Before it drives down a step, the robot must see the edge. A distance sensor under the nose does that, and it needs a holder.

Measure from the front axle's line and from the ground. The nose's floor sheet has its underside 186 mm up, with two M4 nuts 35 mm ahead of the axle and 30 mm to each side of the middle. The sensor is a block 27.4 mm wide, 22 mm long and 12 mm high, and weighs 12 g. Put its centre 30 mm ahead of the axle and 168 mm up, looking forward and 15° down, so that it meets the ground half a metre beyond the tyres. Its cable leaves at the back. The nose's opening is 110 mm wide there.

It gets spray, grit and the jolts of stairs. Fifty a year.

The angle is the whole job, so the part is a wedge with two ears. I print it from PA12 powder: 50 a year pay for no tool, and the slope comes out right without any setting.

The wedge is as wide as the sensor, 27.4 mm. It hangs 15 mm below the floor sheet at its front and 9.4 mm at its back, which tips the sensor 15° down. From about 165 mm up, the beam reaches the ground some 615 mm ahead, half a metre beyond the tyres.

The sensor's top is bonded to the full sloping face, 27.4 x 22 mm, which is ample for 12 g. That leaves its front and its cable end free.

The ears form a strip 72 x 12 mm and 3 mm thick, with 4.5 mm holes for two M4 screws. They stand clear of the wedge, so a key reaches the screws from below.

The part in CadQuery (millimetres):

```python
"""Step bracket."""

import cadquery as cq

SHEET = 3
CLEAR = {3: 3.4, 4: 4.5, 5: 5.5, 6: 6.6, 8: 9}
TRAY_Z = 186
STEP_AT, STEP_TILT, STEP_SCREWS = (-30, 168), 15, [(x, -35) for x in (-30, 30)]  # it looks through the nose's notch at the ground 0.5 m beyond the tyres
RANGER = (27.4, 22, 12)

STEP_SEAT = cq.Location((0, *STEP_AT), (1, 0, 0), STEP_TILT)

(w, l, h), (x, y) = RANGER, STEP_SCREWS[1]
toe, heel = ((STEP_SEAT * cq.Location((0, s * l / 2, h / 2))).toTuple()[0][1:] for s in (-1, 1))

block = (
    cq.Workplane("YZ")
    .polyline([toe, heel, (heel[0], TRAY_Z), (toe[0], TRAY_Z)])
    .close()
    .extrude(w / 2, both=True)
)

bracket = (
    cq.Workplane("XY", origin=(0, y, TRAY_Z - SHEET))
    .slot2D(2 * x + 12, 12)
    .extrude(SHEET)
    .union(block)
    .faces(">Z")
    .workplane(origin=(0, 0, TRAY_Z))
    .pushPoints(STEP_SCREWS)
    .hole(CLEAR[4], SHEET)
)

result = bracket
```
